- Holds the non-locating bearing of a cross shaft that drives two toothed belts.
- Datum: the shaft's axis, 31.75 above the seat; s = 0 at the middle of the rail, positive outward to the pulley.
- Bearing: 20 × 47 × 20.6, centred at s = 8.5. It must be free to move at least 2 each way, as the welded shaft varies in length and grows in hot water.
- A 25.4 shaft collar passes on the inner side. The pulley starts at s = 40.
- The seat has two M8 threads at s = -11, 19.5 to each side of the axis, and holes for two 5/16 inch spring pins at s = 12, 24 to each side.
- The rail's bar ends at least 34 from the axis.
- Load: 1,200 N of belt pull along the rail, at s = 65.
- Washed daily. Eighteen a year.

Two precise features matter here, the bearing's bore and its height above the foot, so the block is milled and bored from 304 flat bar. It is 66 mm long, 63.5 mm high and 44.45 mm thick, which leaves at least 1 mm to the rail's bar.

The 47 H7 seat is 26.5 mm deep, against a bearing 20.6 mm wide. It has no circlip groove, so the bearing can slide 2.5 mm either way. Behind it, a 27 mm hole clears the shaft's collar.

Both 9 mm bolt holes run down through the full height, just inside the bearing's seat. The pins enter the foot at s = 12, close to the bearing's centre at 8.5. They take the belt's pull almost in line, at about 640 N each, so the block doesn't depend on the bolts' friction to stay put. The top corners are rounded to 6 mm.

CAD program (CadQuery, mm):

```python
"""Float block. Its bearing slides in a plain seat, and so takes up the shaft's shrinkage in welding and its growth in hot water.
The shaft's axis is z, which counts as s does; the block's top is toward +y, and its foot lies on y = -31.75."""

import cadquery as cq

CLEAR = {4: 4.5, 5: 5.5, 6: 6.6, 8: 9, 10: 11, 12: 13.5, 14: 15.5}
BLOCK_T, BLOCK_H, BLOCK_L, BLOCK_CORNER = 44.45, 63.5, 66, 6
BLOCK_BOLTS, BLOCK_PINS = ((-19.5, -11), (19.5, -11)), ((-24, 12), (24, 12))  # along the rail and outward
PIN_HOLE = 7.94
PIN_L = 19
BEARING_OUTSIDE = 47
SEAT_DEPTH = 26.5
SHAFT_HOLE = 27
BEARING_S = BLOCK_T / 2 - SEAT_DEPTH  # places on a pulley's shaft count outward from the rail


def half_section(*points):
    """Half the section of a turned piece, from (diameter, z) corners."""
    return cq.Workplane("XZ").polyline([(d / 2, z) for d, z in points]).close()


face, h = BLOCK_T / 2, BLOCK_H / 2
seat = BEARING_OUTSIDE

block = cq.Workplane("XY").box(BLOCK_L, BLOCK_H, BLOCK_T).edges("|Z and >Y").fillet(BLOCK_CORNER)
bore = half_section(
    (0, -face), (SHAFT_HOLE, -face), (SHAFT_HOLE, BEARING_S - 1), (seat - 7, BEARING_S - 1),
    (seat - 7, BEARING_S), (seat, BEARING_S), (seat, face - 0.5), (seat + 1, face), (0, face),
).revolve(360, (0, 0, 0), (0, 1, 0))
block = block.cut(bore)  # 47 H7 for 3204

foot = cq.Workplane("XZ", origin=(0, -h, 0))
block = (
    block.copyWorkplane(foot)
    .pushPoints(BLOCK_BOLTS).hole(CLEAR[8])
    .pushPoints(BLOCK_PINS).hole(PIN_HOLE, PIN_L / 2 + 3)
)

result = block
```
